We need the rail that an instrument carrier hangs from and is shifted along by hand. Measure from the axis of the rear cross tube. The front cross tube's axis is 2,180 mm away.

Each cross tube has a clamp with a socket for 42.4 mm pipe. The socket is 43 mm in bore, its floor 26 mm and its mouth 66 mm from the tube's axis, with an M10 set screw at 48 mm. The carrier grips the rail with U-bolts for the same pipe size, and slides anywhere between the socket mouths.

One rail may see 210 N at mid-span. It should sag no more than 5 mm there. It stands outdoors all year, and the U-bolts rub on it. Two per machine, 20 a year.

The clamps and U-bolts settle the outside at 42.4 mm, so what remains is the wall, the steel and the length.

Ordinary S235 pipe with a 2.6 mm wall has 64,600 mm⁴. With 210 N in the middle of 2,180 mm it sags 210 × 2,180³ / (48 × 210,000 × 64,600) = 3.3 mm, inside the 5 mm allowed. The stress is about 38 MPa, so a stronger steel would gain nothing; stiffness governs.

I saw it to 2,128 mm, the distance between the two socket floors. Each end then stands 40 mm deep in its clamp and passes the set screw by 22 mm. There are no holes: the set screws and U-bolts grip the plain pipe, and the carrier can be clamped at any place.

It is galvanised after sawing, which also coats the bore and the cut ends.

The part in CadQuery (millimetres):

```python
"""Carrier rail, along z. Its rear end lies on z = 0, which is 26 mm in front of the rear cross tube's axis."""

import cadquery as cq

TUBE_D, TUBE_WALL = 42.4, 2.6  # 1 1/4 inch pipe
GABLE_X = 1300
CROSS_X = -880
FLOOR = 26

length = GABLE_X - CROSS_X - 2 * FLOOR
d = TUBE_D
wall = TUBE_WALL

result = cq.Workplane("XY").circle(d / 2).circle(d / 2 - wall).extrude(length)
```
